Design the part that carries an encoder's circuit board over the code disc on a motor's shaft, and keeps dust off that disc. Datum: the bracket's rear face and the shaft's axis, with angles from x.

- Bracket: 27 mm bore; M2.5 threads on a 43 mm circle at 90°, 210° and 330°; a 2.1 mm hole, 2.8 mm deep, on that circle at 50°.
- Board: 51 mm across, seated at 10 mm. It has an 8 mm hole in its middle, where the 5.5 mm head of the hub's screw turns, 2.9 mm holes over the threads and 2.1 mm holes on the same circle at 50° and 150°. M2.5 screws pass through it into the bracket.
- Turning parts: a 16 mm hub through the middle, and a 26 mm disc from 6.4 to 7.4 mm.
- The chip's gap to the disc may vary by 0.25 mm each way, all parts together.
- A steel cup of 54 mm inside diameter surrounds everything, with a gate 16 mm wide for the board's plug. The motor's sealed cover goes over it.
- About 100 °C; 60,000 a year.

The 10 mm height goes straight into the chip's gap, so the material must keep its size and not creep under the screws at 100 °C. PPS with 40% glass does that. At about 30 × 10⁻⁶ per kelvin, 10 mm grows by some 0.02 mm over 80 K. Injection moulding gives posts, pegs and wall in one piece.

A short rim, 26.8 mm across, pilots in the 27 mm bore. A peg at 50° enters the bracket and stops the base turning. Above, pegs of 2 mm at 50° and 150° place the board, so only this part stands between the board and the bracket. The track is centred by the shaft.

Three posts of 6.5 mm carry the board. The screws run through them into metal, so each post is only squeezed. They bulge past the 45 mm wall to about 49.5 mm, still clear of the cup.

The floor is 1.6 mm thick; the wall thins from 1.75 mm at the floor to 1.4 mm at its top. The floor comes within 0.6 mm of the hub, which leaves dust a narrow way in. The other way in is the 1.25 mm round the screw's head in the board. It opens into the cup, which the plug's gate leaves open at one side, so there it is the sealed cover that keeps dust away. The wall and the posts have 1° of draft.

The model, in CadQuery:

```python
"""Encoder base. Pilots in the bracket's bore, keeps dust off the disc and carries the board."""

import math
import cadquery as cq

DRAFT = 1
POST_CIRCLE = 43
SHOULDER_D = 27
POST_ANGLE = 90
HUB_D = 16
BASE_D, BASE_H, BASE_WALL, POST_D = 45, 10, 1.6, 6.5
BASE_PEG_ANGLES, BASE_PEG_D, BASE_PEG_L = (50, 150), 2, 2  # both place the board; the first also clocks the base on the bracket
BOARD_HOLE = 2.9


def tan(angle):
    return math.tan(math.radians(angle))


def polar(radius, angle):
    return radius * math.cos(math.radians(angle)), radius * math.sin(math.radians(angle))


def spaced(circle, count, first):
    return [polar(circle / 2, first + k * 360 / count) for k in range(count)]


def revolved(corners):
    """A body about z from its half section (radius, z)."""
    return cq.Workplane("XZ").polyline(corners).close().revolve(360, (0, 0, 0), (0, 1, 0))


def peg(d, length):
    """A moulded pin on z = 0, with its lead-in."""
    return revolved([(0, 0), (d / 2, 0), (d / 2 - 0.02, length - 0.6), (d / 2 - 0.3, length), (0, length)])


def placed(shape, points, z=0):
    """Copies of a shape at points (x, y), at height z."""
    return cq.Workplane("XY").pushPoints(points).eachpoint(lambda loc: shape.moved(loc)).translate((0, 0, z))


POSTS = spaced(POST_CIRCLE, 3, POST_ANGLE)
BASE_PEGS = [polar(POST_CIRCLE / 2, a) for a in BASE_PEG_ANGLES]

rim, pilot, lean = BASE_D / 2, SHOULDER_D / 2 - 0.1, BASE_H * tan(DRAFT)
floor_r = rim - BASE_WALL - lean

post = cq.Solid.makeCone(POST_D / 2, POST_D / 2 - lean, BASE_H)
board_hole = cq.Solid.makeCone(BOARD_HOLE / 2, BOARD_HOLE / 2 + lean, BASE_H)
peg_post = cq.Solid.makeCone(BASE_PEG_D, BASE_PEG_D - lean, BASE_H)
pin = peg(BASE_PEG_D, BASE_PEG_L)

base = (
    revolved([(HUB_D / 2 + 0.6, 0), (pilot - 1.3, 0), (pilot - 1.2, -1.7), (pilot - 0.3, -1.7), (pilot, -1.4), (pilot, 0), (rim, 0), (rim - lean, BASE_H),
              (rim - BASE_WALL, BASE_H), (floor_r, BASE_WALL), (HUB_D / 2 + 0.7, BASE_WALL)])
    .edges("%CIRCLE")
    .filter(lambda e: abs(e.radius() - floor_r) < 0.01)
    .fillet(0.6)
    .union(placed(post, POSTS))
    .cut(placed(board_hole, POSTS))
    .union(placed(peg_post, BASE_PEGS))
    .union(placed(pin.val(), BASE_PEGS, BASE_H))
    .union(placed(pin.rotate((0, 0, 0), (1, 0, 0), 180).val(), BASE_PEGS[:1]))
)

result = base
```
